- Leads a few cables across a running drive chain inside a vehicle and keeps them off it.
- Datum: top of the steel floor plate. Two holes for M5 x 12 screws from below, 60 mm apart, in line with the chain and almost under it.
- Chain: 17 mm wide, its middle 1.4 mm to one side of the holes. Over a length of 90 mm its upper edge rises from 102 to 114 mm above the floor; its lower strand passes at least 24 mm above the floor.
- The cables need three tie points.
- Covers close the space 160 mm above the floor.
- Load: cable weight, and a hand in service. Dry store.
- 150 a year; no press dies.

Cables have to pass over the chain, and the only fixing is under it. A C-shaped bracket open on one side gets round that. Its foot lies beneath the lower strand, the upright stands beside the chain and the roof reaches over it. The chain can be fitted and taken off with the bracket in place.

It is S355, 3.42 mm thick and 90 mm wide, laser cut with two 90° bends. At 124 mm overall height the roof's underside is 120.6 mm above the floor, about 7 mm over the chain's highest point. The roof is 33 mm deep and covers the chain's full width.

The foot carries two M5 threads, so the screws from below need no nuts held under the chain. Three 4.5 mm holes in the roof take the cable ties.

The part in build123d (millimetres):

```python
"""Cable arch. A roof over the front aisle chain, to which the cables that cross it are tied."""

import math
from build123d import *

SKIN = 1.9
SKIN_BEND = 2
STAY_BEND = 3
BRACKET_FEET = (36, 33)
ARCH_SIZE = (33, 90, 124)
ARCH_T = 3.42
ARCH_FEET = (60, 20)
CLEAR = {3: 3.4, 4: 4.5, 5: 5.5, 6: 6.6, 8: 9, 10: 11, 12: 13.5}
DOWN = (Align.CENTER, Align.CENTER, Align.MAX)


def frame(z_dir, x_dir, origin=(0, 0, 0)):
    return Plane(origin, x_dir, z_dir).location


def grid(across, along, at=(0, 0)):
    return [(at[0] + i * across / 2, at[1] + j * along / 2) for i in ((-1, 1) if across else (0,)) for j in ((-1, 1) if along else (0,))]


def both_sides(right):
    """A symmetric outline from its right half, listed upward."""
    return right + [(-x, y) for x, y in reversed(right)]


def holes(places, d, depth=None, lead=0):
    with Locations(*places):
        Hole(d / 2, depth)
        if lead:
            Cone(d / 2, d / 2 + lead, lead, align=DOWN, mode=Mode.SUBTRACT)


def legs_of(corners, thick=SKIN, radius=SKIN_BEND):
    """The flat legs of a sheet that is bent along X round these outer corners (y, z): plane, start, end, angle of the next bend."""
    ways = [Vector(0, *b) - Vector(0, *a) for a, b in zip(corners, corners[1:])]
    angles = [0, *(a.get_angle(b) for a, b in zip(ways, ways[1:])), 0]
    backs = [(radius + thick) * math.tan(math.radians(a / 2)) for a in angles]
    return [(Plane((0, *corner), (1, 0, 0), Vector(1, 0, 0).cross(way)), backs[k], way.length - backs[k + 1], angles[k + 1]) for k, (corner, way) in enumerate(zip(corners, ways))]


def bend(leg, half, thick=SKIN, radius=SKIN_BEND):
    """The bend at the end of a leg."""
    plane, _, end, angle = leg
    edge = Wire.make_polygon([plane.from_local_coords((x, end, z)) for x, z in ((-half, 0), (half, 0), (half, -thick), (-half, -thick))])
    return Solid.revolve(Face(edge), angle, Axis(plane.from_local_coords((0, end, -radius - thick)), (-1, 0, 0)))


def channel(corners, half, thick=SKIN, radius=SKIN_BEND):
    """A strip of even width, bent round these corners."""
    with BuildPart(mode=Mode.PRIVATE) as strip:
        for leg in legs_of(corners, thick, radius):
            with BuildSketch(leg[0]):
                Polygon(*both_sides([(half, leg[1]), (half, leg[2])]), align=None)
            extrude(amount=-thick)
            if leg[3]:
                add(bend(leg, half, thick, radius))
    return strip.part


BRACKET_HOLES, ARCH_HOLES = [[frame((0, -1, 0), (1, 0, 0), (x, 0, -back)) for x, _ in grid(apart, 0)] for apart, back in (BRACKET_FEET, ARCH_FEET)]


def arch_channel():
    """Its back is z = 0, and y is the height above the floor."""
    reach, wide, high = ARCH_SIZE
    with BuildPart(mode=Mode.PRIVATE) as arch:
        add(channel([(0, -reach), (0, 0), (high, 0), (high, -reach)], wide / 2, ARCH_T, STAY_BEND))
        holes([frame((0, 1, 0), (1, 0, 0), (k * (wide / 2 - 6), high, -ARCH_FEET[1])) for k in (-1, 0, 1)], CLEAR[4], ARCH_T)
    return arch.part


with BuildPart() as arch:
    add(arch_channel())
    holes(ARCH_HOLES, 5, ARCH_T)

result = arch.part
```
